- Carries the hinge of a pole-mounted fuse holder out from the foot of its insulator.
- Datum: the insulator's axis. The end cap has a flat face 64 mm across, with four M6 threads on a circle of 48 mm, one of them pointing outward.
- The hinge hangs from one M8 bolt, 201 mm out. A copper strap 30 mm wide and 4 mm thick lies between hinge and arm, along the same centre line, and carries the current.
- Worst load: the falling holder hits its stop in the hinge, and bends the arm in the vertical plane with about 140 N·m all along its length. It must not yield.
- Outdoors, unpainted, for decades; 2,400 a year.

Since the strap carries the current, the arm only has to be stiff and strong. A flat bar of S355 plate is enough: laser-cut, drilled in a jig and hot-dip galvanised, with no bends.

The bolt hole decides the section. In 8 mm plate 52 mm wide, the 9 mm hole leaves 43 mm, or 459 mm³ of section modulus, and 140 N·m gives 305 MPa against a yield of 355. At 44 mm wide it would be 375 MPa, and the arm would stay bent. Away from the holes, the stress is about 250 MPa.

Over the end cap, the bar widens into a 64 mm disc that covers the whole seat, with four 6.6 mm holes for the M6 screws. The arm ends 13 mm past the hinge bolt.

The model, in build123d:

```python
"""Lower arm."""

from build123d import *

PAD_D = 64
PAD_CIRCLE = 48
CLEAR = {4: 4.5, 6: 6.6, 8: 9}  # ISO 273, medium
ARM_T = 8
LOWER_ARM_L = 214
LOWER_ARM_W = 52
HINGE_BOLT_X = 201
UP = (Align.CENTER, Align.CENTER, Align.MIN)
flat_bar = Box(LOWER_ARM_L, LOWER_ARM_W, ARM_T, align=(Align.MIN, Align.CENTER, Align.MIN))
bolts = [HINGE_BOLT_X]

with BuildPart() as bar:
    add(flat_bar)
    Cylinder(PAD_D / 2, ARM_T, align=UP)
    with PolarLocations(PAD_CIRCLE / 2, 4):
        Hole(CLEAR[6] / 2)
    with Locations([(x, 0) for x in bolts]):
        Hole(CLEAR[8] / 2)

result = bar.part
```
